- Joins a rubber tyre to a gearmotor shaft on a small robot car. The same part serves left and right; 40,000 a year.
- Distances are from the tyre's middle plane, outward positive.
- Shaft: 5.4 mm with flats 3.7 apart. The flats start at a shoulder at −17.1 and end at −9.1, with a 0.3 mm chamfer at that end.
- The buyer pushes it on and pulls it off by hand, with about 50 N, and it must not work loose in between.
- Tyre: two beads of 49.9 mm bore, each from 10.3 to 13 mm off the middle. The hollow between them is 58 mm across at the beads.
- Two fixed screw heads on the car reach 24.6 mm from the axle, and outward to −12.7.
- Carries 3.1 N and 0.08 N m at stall.

Fit by hand, yet no loosening: the bore slides on most of the flats with 0.04 mm play, and only a land 2.8 mm long at the shaft's tip grips, with 0.04 mm interference. The flats carry the torque, so the grip only has to keep the hub on. The boss is 9 mm across, with 1.8 mm of wall round the shaft.

The rim is 51 mm, so it stretches the beads by 2%. A 57 mm rib behind each bead stops it from walking inward. The rim's inner edge ends at −12, which clears the screw heads by 0.7 mm.

The hub is moulded in ABS. The channel between the two ribs is an undercut, so two side slides form it. Five spokes 2.4 mm thick join boss and rim, each with a 1.2 mm rib behind it. This gives stiffness without thick spokes that would sink. The boss is thick, though: past the shaft its wall is 2.8 to 3.3 mm, and the floor of the dish in front of it is only 1.8 mm, so a ring is likely to sink into that floor. This mars the looks, not the hold. To avoid it, core the boss from the front instead, 6 mm wide at −8.8 and opening outward with 1° of draft, which leaves 1.6 mm of wall.

The model, in CadQuery:

```python
"""Wheel hub."""

import math
import cadquery as cq

DRAFT = 1
BEAD_Z = 10.3
TRACK = 122
RIM_R, RIM_WALL, RIM_IN, RIM_OUT = 25.5, 1.5, -12, 12.5
BEAD_RIB_R, RIB_T = 28.5, 1.2
SPOKES, SPOKE_BACK, SPOKE_FACE, SPOKE_TIP_W, SPOKE_TIP_R, SPOKE_VALLEY_R = 5, 8, 10.4, 4.6, 22.8, 9.4
LEDGE_R, LEDGE_T, DISH_R, DISH_DEPTH, DISH_WALL = 21.5, 1.4, 7.2, 3, 1.8
HUB_BOSS_D, HUB_CORE_D, HUB_PLAY = 9, 3.6, 0.04  # the flats carry the torque
HUB_GRIP, HUB_GRIP_L, HUB_LEAD = 0.04, 2.8, 0.5  # only the shaft's tip is gripped, so the wheel goes on and off with about 50 N
MOTOR_X = 33.5
SHAFT_D = 5.4
SHAFT_FLATS = 3.7
SHAFT_L = 36.8
SHAFT_FLAT_L = 8


def polar(r, angle):
    return r * math.cos(angle), r * math.sin(angle)


def slope(degrees):
    return math.tan(math.radians(degrees))


def flatted(diameter, flats, z):
    """A circle with two flats, which face +y and -y, at height z."""
    r, y = diameter / 2, flats / 2
    x = math.sqrt(r**2 - y**2)
    return (
        cq.Workplane("XY", origin=(0, 0, z))
        .moveTo(x, -y)
        .threePointArc((r, 0), (x, y))
        .lineTo(-x, y)
        .threePointArc((-r, 0), (-x, -y))
        .close()
        .val()
    )


HUB_TIP = MOTOR_X + SHAFT_L / 2 - SHAFT_FLAT_L - TRACK / 2  # stops on the shoulders of the shaft's flats

bore_r, lean = RIM_R - RIM_WALL, slope(DRAFT)
dish_z = SPOKE_FACE - DISH_DEPTH
rib_in, rib_tip = BEAD_Z - RIB_T - 0.3, BEAD_Z - RIB_T

# Rim, with a ring behind each bead and a ledge behind the spokes
hub = (
    cq.Workplane("XZ")
    .polyline([
        (bore_r, RIM_IN), (RIM_R - 0.4, RIM_IN), (RIM_R, RIM_IN + 0.4), (RIM_R, -BEAD_Z), (BEAD_RIB_R - 0.4, -BEAD_Z), (BEAD_RIB_R, 0.4 - BEAD_Z),
        (BEAD_RIB_R, -rib_tip), (RIM_R, -rib_in), (RIM_R, rib_in), (BEAD_RIB_R, rib_tip),
        (BEAD_RIB_R, BEAD_Z - 0.4), (BEAD_RIB_R - 0.4, BEAD_Z), (RIM_R, BEAD_Z), (RIM_R, RIM_OUT - 0.4), (RIM_R - 0.4, RIM_OUT), (bore_r, RIM_OUT),
        (bore_r - 0.3, SPOKE_BACK + LEDGE_T), (LEDGE_R, SPOKE_BACK + LEDGE_T), (LEDGE_R, SPOKE_BACK), (bore_r - lean * (SPOKE_BACK - RIM_IN), SPOKE_BACK),
    ])
    .close()
    .revolve(360, (0, 0, 0), (0, 1, 0))
)

# Five-pointed star
pitch, half_tip = 2 * math.pi / SPOKES, SPOKE_TIP_W / 2 / SPOKE_TIP_R
star = (
    cq.Workplane("XY", origin=(0, 0, SPOKE_BACK))
    .polyline([polar(r, k * pitch + a) for k in range(SPOKES) for r, a in ((SPOKE_TIP_R, -half_tip), (SPOKE_TIP_R, half_tip), (SPOKE_VALLEY_R, pitch / 2))])
    .close()
    .extrude(SPOKE_FACE - SPOKE_BACK)
    .edges("|Z")
    .filter(lambda e: math.hypot(e.Center().x, e.Center().y) < LEDGE_R / 2)
    .fillet(3.5)
)
hub = hub.union(star)

# Boss, and the back of the dish in the middle of the star
floor = dish_z - DISH_WALL
boss = (
    cq.Workplane("XZ")
    .polyline([(0, HUB_TIP), (HUB_BOSS_D / 2, HUB_TIP), (HUB_BOSS_D / 2 + lean * (floor - HUB_TIP), floor), (DISH_R + 0.6, floor), (DISH_R + DISH_WALL, SPOKE_BACK), (0, SPOKE_BACK)])
    .close()
    .revolve(360, (0, 0, 0), (0, 1, 0))
)
hub = hub.union(boss)

# A rib behind each spoke
rib = (
    cq.Workplane(cq.Plane(origin=(0, 0, SPOKE_BACK), xDir=(1, 0, 0), normal=(0, 0, -1)))
    .center((HUB_BOSS_D / 2 + bore_r) / 2 + 0.2, 0)
    .rect(bore_r - HUB_BOSS_D / 2 + 0.4, RIB_T)
    .extrude(5, taper=DRAFT)
)
for k in range(SPOKES):
    hub = hub.union(rib.rotate((0, 0, 0), (0, 0, 1), k * 360 / SPOKES))

hub = hub.cut(cq.Solid.makeCone(DISH_R - 1.2, DISH_R, DISH_DEPTH, pnt=cq.Vector(0, 0, dish_z)))

# Seat for the TT gearmotor's shaft: a sliding fit, a lead-in to the land that grips, and the core behind it
land = SHAFT_FLAT_L - 0.3 - HUB_GRIP_L
seat = cq.Solid.makeLoft(
    [
        flatted(SHAFT_D + fit, SHAFT_FLATS + fit, HUB_TIP + depth)
        for depth, fit in ((0, HUB_PLAY), (land - HUB_LEAD, HUB_PLAY), (land, -HUB_GRIP), (SHAFT_FLAT_L + 0.3, -HUB_GRIP))
    ],
    True,
)
hub = hub.cut(seat)
hub = hub.newObject(hub.faces("<Z").val().innerWires()[0].Edges()).chamfer(0.3)
hub = hub.cut(
    cq.Solid.makeCone(HUB_CORE_D / 2, HUB_CORE_D / 2 - 0.25, floor - HUB_TIP - SHAFT_FLAT_L, pnt=cq.Vector(0, 0, HUB_TIP + SHAFT_FLAT_L))
)

result = hub
```
